Two of these close the ends of a pneumatic wrist's cylinder bore, so 1,600 a year.

The body is aluminium. Take the bore's axis on the end face as datum: the bore is 16 mm with a 0.5 mm chamfer, and the face runs 14 mm to the rear edge, 34 mm to the front, 24 mm up and 26 mm down. A 15.94 mm piston comes out of the bore at the end of each stroke and must be stopped 1.15 mm beyond the face. That stop sets the wrist's angle. Air enters on the axis through an M5 speed controller with 3.5 mm of thread.

Pressure is 0.6 MPa at most. The joint must not leak, and the shop should be able to renew the seal with a hex key.

One part closes the bore, seals it, stops the piston and takes the air fitting. I mill it from 6061-T6, as a 28 × 34 × 8 mm block that ends flush with the body's rear edge.

A single recess, 21 mm wide and 1.15 mm deep, does two jobs. Its floor is the piston's stop, at the depth asked for. Its rim holds an 18 × 1.5 mm O-ring, which is squeezed from 1.5 to 1.15 mm, or 23%. The ring's 18 mm opening is wider than the chamfered bore and the piston, so neither touches it.

Air on the 21 mm circle pushes with 346 mm² × 0.6 MPa = 208 N. Four M3 screws share that, 52 N each. They stand at ±9 and ±12 mm, outside the seal, and their heads are sunk 3.2 mm.

The M5 thread goes right through the 6.85 mm floor, so the fitting's 3.5 mm of thread finds full depth and air reaches the piston's end face directly.

The model, in CadQuery:

```python
"""Wrist cap. Origin on the bore's axis at the face that seals; z points away from the body. The piston stops on the floor of the seal's recess."""

import cadquery as cq

CLEAR = {3: 3.4, 4: 4.5, 5: 5.5, 6: 6.6, 8: 9, 10: 11}
COUNTERBORE = {3: 6.5, 4: 8, 5: 10, 6: 11, 8: 15}
WRIST_BACK = 28
RACK_X = 14
SEAL_RECESS, SEAL_DEEP, WRIST_CAP_T = 21, 1.15, 8
WRIST_CAP_SCREWS = [(x, z) for x in (-9, 9) for z in (-12, 12)]

result = (
    cq.Workplane("XY")
    .box(2 * (WRIST_BACK - RACK_X), 34, WRIST_CAP_T, centered=(True, True, False))
    .edges("|Z")
    .fillet(3)
    .cut(cq.Workplane("XY").circle(SEAL_RECESS / 2).extrude(SEAL_DEEP))
    .faces(">Z")
    .workplane(origin=(0, 0, WRIST_CAP_T))
    .hole(5)
    .faces(">Z")
    .workplane(origin=(0, 0, WRIST_CAP_T))
    .pushPoints(WRIST_CAP_SCREWS)
    .cboreHole(CLEAR[3], COUNTERBORE[3], 3.2)
)
```
